Each end of a servo motor's rotor needs a plate that keeps the magnets in line and gives metal to drill away for balancing; that makes 3,000 a year. About the shaft axis, it grips a steel seat of 45.08 mm and lies against a stack of steel sheets 85 mm across, on which ferrite arcs reach out to 101.4 mm; a glass bandage wound over the magnets laps the plate by 4 mm and turns inside a 104 mm bore. The rotor runs at 1,500 rpm and up to about 120 °C, is assembled at 250 °C, and must not lose magnet flux through its ends.

A steel plate would short the magnets at their ends, so the plate is brass, which is not magnetic and is heavy enough for balancing by drilling. It is a plain ring, laser cut from plate and bored for its fit.

The outside is 101.4 mm, level with the magnets, so the bandage runs on without a step. At 6.35 mm the plate is thicker than the 4 mm lap.

The bore is 45 mm, 0.08 under the seat. At 250 °C the brass grows by about 45 x 20e-6 x 230 = 0.21 mm and drops over the cold shaft with 0.13 to spare. Running at 120 °C, it outgrows the steel by only 0.04 mm, so 0.04 of grip is left. A 1 mm chamfer leads it on.

CAD program (OpenSCAD, mm):

```openscad
// Rotor end plate.

$fn = 96;

LEAD_IN = 1;  // chamfer that leads the bore on to the shaft's seat
MAGNET_OUT_D = 101.4;
END_PLATE_T = 6.35;
END_PLATE_D = MAGNET_OUT_D;
END_PLATE_BORE = 45;

// half section of the bore, through [radius, z] corners
END_PLATE_SEAT = [
    [END_PLATE_BORE / 2 + LEAD_IN, 0],
    [END_PLATE_BORE / 2, LEAD_IN],
    [END_PLATE_BORE / 2, END_PLATE_T]
];

rotate_extrude()
    polygon(concat(END_PLATE_SEAT, [
        [END_PLATE_D / 2, END_PLATE_T],
        [END_PLATE_D / 2, 0]
    ]));
```
